- One selectable weight in a gym machine's stack: 4.5 to 5.3 kg, 14 per machine, 1,400 a year.
- Datum: the plate's centre.
- Slides on two vertical 19.05 mm rods, 100 mm either side of the centre, in bought plastic bushes. These are 25 mm outside and 22 mm long, with a 90° conical collar, 27.4 mm across, that must lie below the top face.
- A 22.2 mm stem hangs through the centre. It has a 13 mm cross hole for every plate, at a pitch of 24.96 mm.
- A 9.5 mm pin, pushed in from the user's side, joins plate and stem. The lowest plate then lifts the whole stack, about 770 N.
- Clear width between the tower's uprights: 386 mm.
- Plates land on each other all day.

Fourteen plates lie on each other, so thickness errors add up. The pin has (13 − 9.5) / 2 in the stem and (11 − 9.5) / 2 in the plate, 2.5 mm in all, or 0.18 mm a plate. Rolled bar does not hold that. I saw 101.6 × 25.4 mm mild steel flat bar and face it to 24.8 mm; with 0.08 mm of powder coat on each face it matches the stem's pitch.

A length of 260 mm gives 4.8 kg after drilling and leaves 63 mm to each upright. Cast plates would need a pattern and still need facing.

The rod holes are 25 mm, countersunk to 28 mm for the collars, so the next plate shuts the bushes in. The centre hole is 24 mm, which leaves the stem 0.9 mm all round. An 11 mm cross hole runs through the full width at mid-thickness, with 6.9 mm of steel above and below.

The part in FreeCAD (millimetres):

```python
"""Weight plate. The origin is the middle of its underside, 12.4 mm below the plate's centre."""

import FreeCAD as App
import Part
from FreeCAD import Vector

WIDE = 101.6
SIDES = (-1, 1)
ROD_Y = 100
PLATE_L = 260
PLATE_BAR = 25.4
PLATE_T = 24.8
PLATE_EDGE = 1.5
BUSH_D = 25
BUSH_SINK = 28
STEM_HOLE = 24
SELECTOR_HOLE = 11

corner = Vector(-WIDE / 2, -PLATE_L / 2, 0)
plate = Part.makeBox(WIDE, PLATE_L, PLATE_BAR, corner)
long_edges = [e for e in plate.Edges if abs(e.tangentAt(e.FirstParameter).y) > 0.99]
plate = plate.makeFillet(PLATE_EDGE, long_edges)
plate = plate.common(Part.makeBox(WIDE, PLATE_L, PLATE_T, corner))

for s in SIDES:
    bush_bore = Part.makeCylinder(BUSH_D / 2, PLATE_T, Vector(0, s * ROD_Y, 0))
    # A 90 degree countersink is as deep as its radius
    sink = Part.makeCone(
        0, BUSH_SINK / 2, BUSH_SINK / 2, Vector(0, s * ROD_Y, PLATE_T - BUSH_SINK / 2)
    )
    plate = plate.cut(bush_bore).cut(sink)

plate = plate.cut(Part.makeCylinder(STEM_HOLE / 2, PLATE_T))

selector_bore = Part.makeCylinder(
    SELECTOR_HOLE / 2, WIDE, Vector(-WIDE / 2, 0, PLATE_T / 2), Vector(1, 0, 0)
)

result = plate.cut(selector_bore)
Part.show(result)
```
